A small hinged hatch lies in an opening of a cart's front deck and should rest level with it. Three identical supports, at its two sides and its front edge, keep it from dropping through.

1. Deck and hatch are both 3 mm thick, and the gap between their edges is 1.5 mm.
2. At each support the deck has two M3 threads, 50 mm apart and 6 mm from the edge of the opening.
3. The hatch is pushed open from below and stays shut by its own weight.
4. A hand may press on it with 100 N, all of which could land on one support.
5. Indoor air, occasional damp cloth.
6. 60 a year.

Deck and hatch are equally thick, so a flat strip screwed under the deck brings the hatch level by itself; no joggle or bend is needed.

The strip is 24 mm wide and centred on the edge of the opening. Twelve millimetres lie under the deck, where the two 3.4 mm holes are set 6 mm from the middle. The other twelve reach inward, and 10.5 of them bear under the hatch once the gap is taken off.

It is 70 mm long, which leaves 10 mm beyond each screw. If 100 N pressed on the very tip, the strip would bend most at the line of the screws, 18 mm away, where the moment would be 1.8 N m; less the two holes, a section of 63.2 × 2 mm then sees 43 MPa, little for 5052 aluminium. The piece is laser-cut and tumbled, because fingers reach past it when the hatch is open. Bare aluminium is good enough indoors.

CAD program (build123d, mm):

```python
"""Hatch stop."""

from build123d import *

CLEAR = {2.5: 2.9, 3: 3.4, 4: 4.5, 5: 5.5, 6: 6.6, 8: 9}  # clearance holes by thread
SHEET_T = 2
STOP_W, STOP_L, STOP_HOLES, STOP_INSET = 24, 70, 50, 6  # ledges under the hatch
SIDES = (-1, 1)


def holes(points, d):
    """Holes through the sketch in hand."""
    with BuildSketch() as pattern:
        with Locations(*points):
            Circle(d / 2)
    return pattern.sketch


with BuildPart() as part:
    with BuildSketch():
        RectangleRounded(STOP_W, STOP_L, 3)
        add(holes([(STOP_INSET, t * STOP_HOLES / 2) for t in SIDES], CLEAR[3]), mode=Mode.SUBTRACT)
    extrude(amount=SHEET_T)

result = part.part
```
